- A square steel post, 30 x 30 mm with 3 mm walls, stands at each outer edge of a driverless truck. Its foot gets knocked by pallets and shoes.
- Wanted: a replaceable cover, easy to see, over the outer face of the foot.
- Heights from the plate on which the post stands: M3 threads in the post's outer wall at 20 and 102 mm, on its centreline.
- The cover should protect at least the lowest 110 mm, and must not rest on the plate.
- On one side, beside that outer face, a hydraulic barrel comes within 25 mm of the post's centreline.
- People brush past it, so no sharp edges.
- 80 a year.

A flat plate is enough, since only the outer face needs cover. It is 3 mm DC01, laser-cut, tumbled to take off the sharp edges, and powder-coated signal red so that it is seen.

It is 36 mm wide, 3 mm more than the post on each side, so a knock meets the cover before the post's corner. That leaves 6 to 7 mm to the barrel. It runs from 4 to 116 mm above the plate: clear of it at the bottom, past the 110 mm asked for at the top.

Two 3.4 mm holes match the post's threads. With 3 mm of cover and 3 mm of wall, an M3x6 screw just fills the thread and doesn't stand out inside. The corners have a 5 mm radius. A bent cover comes off with two screws.

The part in build123d (millimetres):

```python
"""Post cover."""

from build123d import *

POST_W = 30
POST_SCREWS = (20, 102)
CLEAR = {3: 3.4, 4: 4.5, 5: 5.5, 6: 6.6, 8: 9, 10: 11, 12: 13.5, 16: 17.5}  # ISO 273 clearance holes
CUT = Mode.SUBTRACT


def outline(*corners, mode=Mode.ADD):
    """A polygon in the current sketch; a third number rounds that corner."""
    face = Face(Wire.make_polygon([c[:2] for c in corners]))
    for u, v, radius in (c for c in corners if len(c) == 3):
        face = face.fillet_2d(radius, [face.vertices().sort_by_distance((u, v, 0))[0]])
    add(face, mode=mode)


def pad(u0, u1, v0, v1, radius=0, mode=Mode.ADD):
    """A rectangle between two pairs of edges in the current sketch."""
    outline(*((u, v, radius) if radius else (u, v) for u, v in ((u0, v0), (u1, v0), (u1, v1), (u0, v1))), mode=mode)


def holes(diameter, centres):
    with Locations(*centres):
        Circle(diameter / 2, mode=CUT)


with BuildPart() as cover:
    with BuildSketch(Plane.YZ):
        pad(-POST_W / 2 - 3, POST_W / 2 + 3, 4, POST_SCREWS[1] + 14, 5)
        holes(CLEAR[3], [(0, z) for z in POST_SCREWS])
    extrude(amount=1.5, both=True)

result = cover.part
```
